The control drawer of a rail cart needs a face that carries the driver's switches. Gloved hands use them, sometimes in a hurry.

- Drawer shell: 480 wide and 247 high outside, folded sheet with corners of 4.6 mm radius, open on top between two 28 mm lips. The face closes its front end and is joined to its floor, sides and lips. A screwed lid lies on the lips and on the face's top edge.
- Battery isolator: 30 mm threaded neck, body 80 wide x 60 high behind, red knob 64 across.
- Emergency stop: 22 mm neck, red head 42 across.
- Slow/fast selector and key switch: 22 mm necks, bezels 30 across. Behind each 22 mm neck sits a contact block 30 wide x 40 high.
- Three labels, 44 x 16, go above the switches.
- Isolator and emergency stop mustn't be mistaken for each other.
- Indoors, dusty; 60 a year.

Two red knobs on one panel invite a mistake, so they go to opposite sides: the isolator 140 mm left of the middle and the emergency stop 140 mm right. The selector sits between them. It is 93 mm from the isolator's knob and 104 mm from the stop's head, edge to edge, which suits a glove.

Place alone doesn't tell the two red knobs apart for someone new to the cart, so the emergency stop gets a yellow background and the isolator none. It is a bought plastic disc, 60 mm across with a 22.5 mm hole, which shows 9 mm of yellow all round the red head. It goes on after powder-coating, and the stop's bezel clamps it to the face.

These three share one line, 133 mm above the lower edge. The key goes 47 mm above the selector, which leaves 7 mm between their contact blocks. The labels fit above, 12 mm clear of the key's bezel.

The face is a flat sheet, 480 x 247 mm, with the shell's corner radius, so both edges line up for welding. I cut it by laser from 3.04 mm S235 and powder-coat it after welding. The holes have 0.5 mm of play: 30.5 mm for the isolator and 22.5 mm for the rest.

The part in OpenSCAD (millimetres):

```openscad
// Box front.

$fn = 96;

SHEET = 2.28;
PANEL = 3.04;
BOX_W = 480;
BOX_Z = 165;
BOX_H = 247;
BOX_R = 2.3;
CONTROL_Z = 298;
CONTROL_PITCH = 140;
KEY_Z = 345;
PANEL_HOLE = 22.5;
ISOLATOR_HOLE = 30.5;
// Isolator, selector, key, and the emergency stop, which has a yellow disc 60 across under its bezel
holes = [
    [-CONTROL_PITCH, CONTROL_Z, ISOLATOR_HOLE],
    [0, CONTROL_Z, PANEL_HOLE],
    [0, KEY_Z, PANEL_HOLE],
    [CONTROL_PITCH, CONTROL_Z, PANEL_HOLE]
];

module rounded_rectangle(w, h, r) {
    offset(r = r)
        translate([-w / 2 + r, r])
            square([w - 2 * r, h - 2 * r]);
}

linear_extrude(height = PANEL)
    difference() {
        rounded_rectangle(BOX_W, BOX_H, BOX_R + SHEET);
        for (hole = holes)
            translate([hole[0], hole[1] - BOX_Z])
                circle(d = hole[2]);
    }
```
